In the fork of a robot's upper arm, the elbow motor sticks up through the floor between the cheeks. Cover it without touching the elbow. Origin: mid-plane, fork floor, below the elbow axis; x to the rear, mm.

- Cheeks' inner faces at y ±67.5, slightly wider away from x 0, with 20 radii at the floor. The floor falls likewise, by 1.3 at the threads.
- Both cheeks have a window from x -10.5 to 56, up to z 45, into the pockets for belt and cables. Covers close these pockets on the outside.
- The floor is open from x -10.5 to 56 and ends at about x -23 and 76. M4 threads, down to z -9, at x 67, y 0 and ±32.
- Motor: 60 square, corners cut back by 9, axis across the fork at x 22, z -1.
- At one end of its travel the elbow's surface lies on the line from (-38, 66) to (72, 26), in x and z. At the other it lies on the line from (-18, 37) to (-9, 55).

The elbow is 122 wide here, and may overrun half a degree. Chips fall here. 100 a year, no moulds.

The space is a wedge between motor and elbow. The motor's top is 29 mm above the floor, and at the rear of the motor the elbow passes only a few millimetres higher. So the roof slopes at about 21°, nearly parallel to the elbow's lower position, and stays 3 to 5 mm away from it. The front edge leans back and is rounded, to clear the elbow's other end position.

A thin shell of this shape is easy to print in PA12 powder and needs no mould. It is then painted. The wall is 2.5 mm, as thin as the gap over the motor asks.

The cover is 133 mm wide, a millimetre short of each cheek, and its lower corners follow the fork's radii. Below the roof its ends can be open, because the pockets behind the cheeks' windows are closed on the outside.

But the windows reach up to 19 mm above the roof. With the roof alone, about 4 cm² would stay open on each side, and chips would get in to the motor and the cables. So the cover has an upright wall at each end, 2.5 mm thick and flush with the end, from the roof up to z 47 and from x -13 to 59. This wall covers the rest of the window and stands 3 mm clear of the elbow's side. Only its gap to the cheek stays open, 1 to 2 mm wide, and fine chips can still fall in there.

Ahead of the motor only about 12 mm of floor remains, too little for screws. All three M4 screws therefore sit in a solid foot at the rear, with sunk heads.

The part in CadQuery (millimetres):

```python
"""Saddle cover. Here z counts from the shoulder axis, so the fork's floor, z 0 in the brief, lies at 268."""

import math
import cadquery as cq

DRAFT = math.tan(math.radians(1.1))

FORK_Z = 245
FORK_IN = 67.5
CROTCH_Z = 268
SADDLE_SCREWS = [(67, -32), (67, 0), (67, 32)]


def crotch(inset):
    """The gap between the fork's cheeks, drafted both ways from x = 0."""
    height = 600 - CROTCH_Z

    def section(x, inset):
        return (
            cq.Sketch()
            .rect(2 * (FORK_IN - inset), height - 2 * inset)
            .vertices()
            .fillet(20 - inset)
            .reset()
            .moved(cq.Location(cq.Vector(0, 0, x)))
        )

    return (
        cq.Workplane("YZ", origin=(0, 0, CROTCH_Z + height / 2))
        .placeSketch(
            section(-90, inset - 90 * DRAFT),
            section(0, inset),
            section(90, inset - 90 * DRAFT),
        )
        .loft(ruled=True)
    )


SADDLE = [(-21, CROTCH_Z - 8), (74, CROTCH_Z - 8), (74, 285, 8), (50, 297.5, 20), (-6, 319, 12), (-13, 303, 10)]
SADDLE_WALL = (-13, 59, CROTCH_Z + 17, CROTCH_Z + 47)  # at each end, before the cheek's window; the room takes away what lies under the roof


def make_saddle_cover():
    half = FORK_IN - 1
    side = cq.Wire.makePolygon([cq.Vector(p[0], 0, p[1]) for p in SADDLE], close=True)
    for x, z, radius in SADDLE[2:]:
        corner = min(side.Vertices(), key=lambda v: (v.Center() - cq.Vector(x, 0, z)).Length)
        side = side.fillet2D(radius, [corner])

    room = (
        cq.Workplane("XZ")
        .add(side)
        .toPending()
        .offset2D(-2.5)
        .extrude(FORK_IN, both=True)
        .cut(
            cq.Workplane("XY")
            .box(80 - 59, 2 * FORK_IN + 2, 330 - FORK_Z, centered=(False, True, False))
            .translate((59, 0, FORK_Z))
        )
    )

    saddle = cq.Workplane("XZ").add(side).toPending().extrude(half, both=True)
    x0, x1, z0, z1 = SADDLE_WALL
    for y in (-half, half - 2.5):
        wall = cq.Workplane("XY").box(x1 - x0, 2.5, z1 - z0, centered=False).translate((x0, y, z0))
        saddle = saddle.union(wall)
    saddle = saddle.intersect(crotch(0.03)).cut(room)

    # Counterbored screw holes
    return (
        saddle.copyWorkplane(cq.Workplane("XY", origin=(0, 0, CROTCH_Z - 2 + 6 + 40)))
        .pushPoints(SADDLE_SCREWS)
        .cboreHole(4.5, 8.2, 40, depth=46)
    )


result = make_saddle_cover()
```
